The last pinion of a steering servo sees the highest tooth load in the train: 1.5 N·m at stall, in both directions, at up to 300 rpm.

It turns on a fixed 3 mm m6 pin. From the lower bush's face, z = 0:
- the output wheel lies at z = 0.2 to 8.9 mm, 14.7 mm away, with 39 teeth, module 0.6, 20°, profile shift -0.4, and its teeth are thinned by 0.04 mm for the backlash; the ratio is 3.9:1;
- the wheel that drives the pinion has a 4.80 mm bore, is 4 mm wide, and must be fast on it at z = 9.7 to 13.7 mm, where it passes over the output wheel;
- the upper bush's face is at z = 14.2 mm.

Grease lubricated, -10 to 50 °C. We need 30,000 each year.

At a pitch radius of 3 mm, 1.5 N·m makes 500 N. On the 8.7 mm face of the output wheel, with a form factor of 3, that is about 290 MPa at the tooth root, so I take 16MnCr5, hobbed and case-hardened.

Ten teeth give the ratio, and a shift of +0.4 thickens them at the root and balances the wheel's shift. They are 9.6 mm long: they cover the output wheel's full face, and their end is the shoulder that holds the driving wheel clear above it.

The driving wheel presses on a plain seat 4.825 mm across and 4.2 mm long, with 0.025 mm of grip. The seat is smaller than the 4.98 mm tooth root, so the hob passes over it. Seat and bore are ground in one holding after hardening, which keeps the two meshes concentric. The bore is 3.04 mm and leaves almost 1 mm of steel under the teeth. The part is drawn with its seat down and fitted with its seat up.

The part in build123d (millimetres):

```python
"""Third pinion. Here z = 0 is the shoulder for the driving wheel, which is fitted 9.7 mm above the lower bush's face."""

import math
from build123d import *

MESHES = [(0.3, 12, 44), (0.4, 10, 36), (0.5, 10, 39), (0.6, 10, 39)]
SHIFT = 0.4
PRESSURE_ANGLE = 20


def polar(radius, degrees):
    return Vector(radius, 0).rotate(Axis.Z, degrees)


PIN_D = [2, 2, 3]
PIN_PLAY = 0.04
PINION_BORE = [d + PIN_PLAY for d in PIN_D]
SEAT_D, SEAT_L, SEAT_GRIP = [3.2, 4, 4.8], [2.7, 6.1, 4.2], [0.02, 0.02, 0.025]
PINION_W = [3.8, 7.7, 9.6]
GEAR_CHAMFER = 0.15


def tip_d(module, teeth, shift):
    return module * (teeth + 2 + 2 * shift)


def root_d(module, teeth, shift):
    return module * (teeth - 2.5 + 2 * shift)


def tooth_gap(module, teeth, shift, backlash, tip):
    """One gap of involute teeth that reach to the radius tip, on +x, with a round root."""
    angle, pitch = math.radians(PRESSURE_ANGLE), module * teeth / 2
    base, root = pitch * math.cos(angle), root_d(module, teeth, shift) / 2
    tooth = (module * (math.pi / 2 + 2 * shift * math.tan(angle)) - backlash) / (2 * pitch) + math.tan(angle) - angle

    def flank(r, side):
        roll = math.acos(min(base / r, 1))
        return polar(r, side * math.degrees(math.pi / teeth - tooth + math.tan(roll) - roll))

    start = max(base, root + module / 5)
    radii = [start + (tip + module / 20 - start) * (k / 4) ** 1.5 for k in range(5)]
    with BuildSketch() as gap:
        with BuildLine():
            for side in (1, -1):
                Spline([flank(r, side) for r in radii])
                Line(flank(radii[-1], side), (tip + module, 0))
            ThreePointArc(flank(start, 1), (root, 0), flank(start, -1))
        make_face()
    return gap.sketch


def tooth_gaps(module, teeth, shift, backlash):
    """All the gaps of a gear; a tooth stands on +x."""
    gap = tooth_gap(module, teeth, shift, backlash, tip_d(module, teeth, shift) / 2)
    with BuildSketch() as gaps:
        with PolarLocations(0, teeth, start_angle=180 / teeth):
            add(gap)
    return gaps.sketch


def turned(profile):
    with BuildPart() as blank:
        with BuildSketch(Plane.XZ):
            Polygon(*profile, align=None)
        revolve(axis=Axis.Z)
    return blank.part


stage = 2

module, teeth, _ = MESHES[stage + 1]
bore, seat, tip = PINION_BORE[stage] / 2, (SEAT_D[stage] + SEAT_GRIP[stage]) / 2, tip_d(module, teeth, SHIFT) / 2
foot, head, c = -SEAT_L[stage], PINION_W[stage], GEAR_CHAMFER
with BuildPart() as gear:
    add(turned([(bore, foot), (seat - c, foot), (seat, foot + 2 * c), (seat, 0), (tip - c, 0), (tip, c), (tip, head - c), (tip - c, head), (bore, head)]))
    extrude(tooth_gaps(module, teeth, SHIFT, 0), head, dir=(0, 0, 1), mode=Mode.SUBTRACT)

result = gear.part
```
